I need the small upright shaft that links a steering gear to an absolute angle encoder. Heights are from the underside of the plate that carries it.

- Two sealed 6901 bearings (2RS, 12 x 24 x 6) lie together from -3.5 to 8.5 in a housing whose top is at 12. A circlip above them leaves a 16.4 mm opening.
- The gear has a 20 mm bore with a 6 mm keyway, is 14 long and sits from 14 to 28. A disc on top, held by a central M6x14 screw, must clamp it.
- The encoder's hub has an 8 mm bore and reaches from -8 down to -20.

The gear turns at up to 60 rpm, back and forth through about three turns, and drives nothing but the encoder. Play along the shaft would disturb the reading. Dusty surroundings; 600 a year.

Load is close to nothing, so the sizes follow the bores and C45 is enough. The shaft is turned from both ends, 47.5 mm long, with the bearing journal ground to 12.01 mm.

The journal's upper shoulder is a 15 mm neck. It bears on the upper bearing's inner ring and still passes the circlip's 16.4 mm opening. A groove below the lower bearing takes a circlip of its own, so the pair is held between clip and shoulder.

Above the housing a 24 mm collar, 1.6 thick, forms the gear's seat at 14 mm. It clears the housing's top by 0.4 mm, but it is no wider than the 24 mm bearing bore and leaves a gap all round, so the bearings' own seals must keep the dust out.

The 19.98 mm seat ends 0.5 mm below the gear's top face, so the disc presses on the gear and not on the shaft. Its keyway is 10 mm long, and the end has an M6 thread 11 mm deep. The 8 mm stub ends with the encoder's hub.

The model, in FreeCAD:

```python
"""Feedback shaft."""

import math
import FreeCAD as App
import Part
from FreeCAD import Vector

SLIP = 0.04  # half of it comes off the diameter of the gear's seat
JOURNAL = 0.01  # on a shaft's diameter in a ball bearing, k6
LEAD = 0.5  # lead-in chamfer
PITCH = {3: 0.5, 4: 0.7, 5: 0.8, 6: 1, 8: 1.25, 10: 1.5}
CORE = {3: 2.5, 4: 3.3, 5: 4.2, 6: 5, 8: 6.8, 10: 8.5}
KEYWAY = {5: (3, 2.3), 6: (3.5, 2.8)}  # DIN 6885: depth in shaft and hub
BEARING = {6003: (17, 35, 10), 6004: (20, 42, 12), "NJ205": (25, 52, 15), 6901: (12, 24, 6), 32912: (60, 85, 17)}
SHAFT_CLIP = {12: (11.5, 1, 3.3, 1.8), 15: (14.3, 1, 3.6, 2.2), 20: (19, 1.2, 4, 2.6)}  # DIN 471: groove, thickness, lug, width
CLIP_GROOVE = {1: 1.1, 1.2: 1.3}  # width by thickness
TYRE_D = 240
AXLE_Z = TYRE_D / 2
TOP_Z = AXLE_Z + 185  # the face that bolts to the vehicle
RING_H, RING_STEP, PLATE_T = 24, 6, 12
OUTER_Z = TOP_Z - RING_H
INNER_Z = OUTER_Z - RING_STEP
PLATE_Z = INNER_Z - PLATE_T
FEEDBACK_W = 9
GEARS_Z = OUTER_Z + 1
GEAR_BORE = 20
FEEDBACK_HUB_L = 5
FEEDBACK_Z, FEEDBACK_L = GEARS_Z - FEEDBACK_HUB_L, FEEDBACK_HUB_L + FEEDBACK_W
GEAR_GRIP = 0.5
POT_SEAT = -3.5
FEEDBACK_STUB_D, FEEDBACK_STUB_END, FEEDBACK_NECK_D, FEEDBACK_COLLAR = 8, -20, 15, (24, 1.6)
CLIP_END = 3.5


def half_section(*corners):
    """Section of a turned piece, from corners (diameter, z) or (diameter, z, chamfer)."""
    at, points = [Vector(c[0] / 2, 0, c[1]) for c in corners], []
    for k, corner in enumerate(corners):
        sides = (at[k - 1], at[(k + 1) % len(at)])
        points += [at[k] + (side - at[k]).normalize() * corner[2] for side in sides] if len(corner) > 2 else [at[k]]
    return Part.Face(Part.makePolygon(points + [points[0]]))


def hole(d, depth, z):
    return Part.makeCylinder(d / 2, depth, Vector(0, 0, z - depth))


def drill_depth(m, thread):
    return thread + math.ceil(2.5 * PITCH[m])


def blind_thread(m, thread, z):
    return hole(m, thread, z).fuse(hole(CORE[m], drill_depth(m, thread), z))


def shaft_keyway(d, z, width, length):
    """Face on the floor of a closed keyway, on the +x side of a shaft."""
    x, r = d / 2 - KEYWAY[width][0], width / 2
    low, high = z - length / 2 + r, z + length / 2 - r
    a, b, c, e = Vector(x, -r, low), Vector(x, r, low), Vector(x, r, high), Vector(x, -r, high)
    return Part.Face(Part.Wire([
        Part.Arc(a, Vector(x, 0, low - r), b).toShape(),
        Part.LineSegment(b, c).toShape(),
        Part.Arc(c, Vector(x, 0, high + r), e).toShape(),
        Part.LineSegment(e, a).toShape(),
    ]))


def shaft_groove(d, z, way=1):
    """Corners of a circlip's groove that begins at z and runs the given way along a shaft."""
    groove, t = SHAFT_CLIP[round(d)][:2]
    return [(d, z), (groove, z), (groove, z + way * CLIP_GROOVE[t]), (d, z + way * CLIP_GROOVE[t])][::way]


FEEDBACK_SEAT = FEEDBACK_Z - PLATE_Z
FEEDBACK_END, FEEDBACK_KEY, END_THREAD = FEEDBACK_SEAT + FEEDBACK_L - GEAR_GRIP, 10, 11
POT_CLIP_Z = POT_SEAT + 2 * BEARING[6901][2]

journal, (collar, t), seat = BEARING[6901][0] + JOURNAL, FEEDBACK_COLLAR, GEAR_BORE - SLIP / 2
section = half_section((0, FEEDBACK_STUB_END), (FEEDBACK_STUB_D, FEEDBACK_STUB_END, LEAD), (FEEDBACK_STUB_D, POT_SEAT - CLIP_END), (journal, POT_SEAT - CLIP_END, LEAD),
                       *shaft_groove(journal, POT_SEAT, -1), (journal, POT_CLIP_Z), (FEEDBACK_NECK_D, POT_CLIP_Z), (FEEDBACK_NECK_D, FEEDBACK_SEAT - t),
                       (collar, FEEDBACK_SEAT - t, 0.3), (collar, FEEDBACK_SEAT, 0.3), (seat, FEEDBACK_SEAT), (seat, FEEDBACK_END, LEAD), (0, FEEDBACK_END))
shaft = section.revolve(Vector(0, 0, 0), Vector(0, 0, 1), 360)
shaft = shaft.cut(shaft_keyway(GEAR_BORE, (FEEDBACK_SEAT + FEEDBACK_END) / 2, 6, FEEDBACK_KEY).extrude(Vector(6, 0, 0)))
shaft = shaft.cut(blind_thread(6, END_THREAD, FEEDBACK_END))

result = shaft.removeSplitter()
Part.show(result)
```
